Three cables rise from the ground into the foot of a charging post and pass through sealing glands above. The glands must not carry any pull, so the cables are to be tied to a bar across the foot.

Measure from the middle of the foot, x to the right and y to the back. The supply cable, 18 mm thick, rises at x = -36, y = 35. Two data cables, 6 mm thick, rise at x = -77 and +77, y = 19. All should run straight up past the bar, whose middle is 125 mm above ground. The steel side walls there are 246 mm apart inside, and each leans outward by 2.07° going up.

Spanners 30 mm across come down over four anchors at x = ±77.25, y = ±57.25, and must pass. No figure is set for the pull; take 100 N on the supply cable as a guide. The space is damp and open to the ground. Quantity: 2,000 a year.

The cables themselves set the thickness. The supply cable's front is at y = 26 and the data cables' backs are at y = 22, so a 4 mm bar between them touches all three and bends none.

It is a flat strip of S235, laser cut, welded to the side walls and coated with them against the damp. The ends are cut to the walls' lean, so the weld gap stays even.

The bar stands on edge, 30 mm high, because the pull is vertical. With 100 N at the supply cable the moment is 100 x 87 x 159 / 246 = 5,600 N·mm. Through a tie slot the section modulus is 4 x (30³ - 12³) / (6 x 30) = 560 mm³, which gives 10 MPa.

Each cable has a pair of upright slots, 12 x 4 mm, with their inner edges exactly one cable thickness apart. A tie therefore draws the cable flat against the bar and cannot slide along it. The slots' 8 mm straight part takes a 7.6 mm tie.

CAD program (OpenSCAD, mm):

```openscad
// Cable rail. Welded across the plinth; the incoming cables are tied to it, so that their glands carry no pull. The origin is the middle of its rear face, with x to the right, y up and z to the front.

$fn = 96;

HEIGHT = 1275;
FOOT_W = 240;
TOP_W = 332;
SHEET = 1.5;  // thickness of the side walls
BAR = 4;
CABLE_RAIL_Z = 125;
CABLE_RAIL_H = 30;
CABLE_RAIL_SLOT = [12, 4];
FLARE = atan((TOP_W - FOOT_W) / 2 / HEIGHT);
SUPPLY_CABLE_D = 18;
DATA_CABLE_D = 6;
DATA_GLAND_X = 77;
SUPPLY_GLAND_X = -36;
eps = 0.01;

function slope(length, angle) = abs(length) * tan(angle);

function rail_end(y) = [FOOT_W / 2 + slope(CABLE_RAIL_Z + y, FLARE) - SHEET, y];

low = rail_end(-CABLE_RAIL_H / 2);
high = rail_end(CABLE_RAIL_H / 2);

module slot(size) {
    hull()
        for (side = [-1, 1])
            translate([0, side * (size[0] - size[1]) / 2])
                circle(d = size[1]);
}

// one slot on each side of the cable
module tie_slots(cable) {
    for (side = [-1, 1])
        translate([side * (cable + CABLE_RAIL_SLOT[1]) / 2, 0])
            slot(CABLE_RAIL_SLOT);
}

difference() {
    linear_extrude(height = BAR)
        polygon([[-low[0], low[1]], low, high, [-high[0], high[1]]]);

    translate([0, 0, -eps])
        linear_extrude(height = BAR + 2 * eps) {
            translate([SUPPLY_GLAND_X, 0])
                tie_slots(SUPPLY_CABLE_D);
            for (side = [-1, 1])
                translate([side * DATA_GLAND_X, 0])
                    tie_slots(DATA_CABLE_D);
        }
}
```
